Three tripping solenoids hang side by side in a bay of a breaker's steel box, and need a common support. Coordinates are in mm: x across from the breaker's middle, y forward from the pole axis, z up from the mounting face.

- The bay's side plates face each other at x = 50 and 179. Welding can shift this gap by 1 either way.
- Each plate has 5.5 mm holes at (y, z) = (254, 128) and (254, 148), reached by a key from outside the bay.
- Solenoids: 31 wide, 34 deep and 62 long, centred at x = 72, 118 and 155, with their tops at z = 157
- Their front faces, at y = 297, have M4 threads 7 either side of centre at z = 148, and on centre at z = 130.
- Each pushes upward with up to 30 N.
- The cover's inside is at y = 308.
- The three coils should go in as one unit, wired from behind.
- 1,000 a year

A channel that is open at the back meets all of this with two bends. Its web lies against the solenoids' front faces, and its two flanges reach back to the plates' holes. The coils are screwed on at the bench, and the whole unit then slides in from the front.

I cut it from 3 mm S235, bend it with a 3 mm inside radius and zinc-plate it. Three coils push with 90 N at most, so the sheet is set by the M5 threads in its flanges, which get almost four turns. Threads there mean that no nut has to be held inside the bay.

The channel is 127.5 mm wide outside. In the 129 mm bay that leaves 1.5 mm for shims on one side, so a bay 1 mm narrower or wider still fits.

It is 40 mm high, enough for all three screws of each coil. Its front at y = 300 stays 8 mm behind the cover.

CAD program (CadQuery, mm):

```python
"""Coil shelf. A channel across the trip bay; its underside is z = 0."""

import cadquery as cq

SHEET = 4
INNER, OUTER = 46, 179  # faces of the bay's two side plates that look toward the breaker's middle
BAY = INNER + SHEET  # the trip bay runs from BAY to OUTER
SHELF_SHIM = 1.5
COILS = (72, 118, 155)
COIL = (31, 34)
COIL_SCREWS = [(-7, -9), (7, -9), (0, -27)]  # across the coil and from its head
COIL_Y, COIL_Z, SHELF_SHEET = 280, 157, 3
COIL_SHELF_SCREWS = [(254, 128), (254, 148)]

face, back = COIL_Y + COIL[1] / 2 + SHELF_SHEET, COIL_SHELF_SCREWS[0][0] - 9
width, depth, height = OUTER - SHELF_SHIM - BAY, face - back, 40

inside = (
    cq.Workplane("XY", origin=(BAY + SHELF_SHEET, back, 0))
    .box(width - 2 * SHELF_SHEET, depth - SHELF_SHEET, height, centered=False)
    .edges("|Z and >Y")
    .fillet(SHELF_SHEET)
)
shelf = (
    cq.Workplane("XY", origin=(BAY, back, 0))
    .box(width, depth, height, centered=False)
    .edges("|Z and >Y")
    .fillet(2 * SHELF_SHEET)
    .cut(inside)
)

coil_holes = (
    cq.Workplane("XZ", origin=(0, face, 0))
    .pushPoints([(x + dx, 39 + dz) for x in COILS for dx, dz in COIL_SCREWS])
    .circle(4.5 / 2)
    .extrude(SHELF_SHEET)
)
shelf_holes = (
    cq.Workplane("YZ", origin=(BAY, 0, 0))
    .pushPoints([(y, z - COIL_Z + 39) for y, z in COIL_SHELF_SCREWS])
    .circle(5 / 2)
    .extrude(OUTER - BAY)
)

result = shelf.cut(coil_holes).cut(shelf_holes)
```
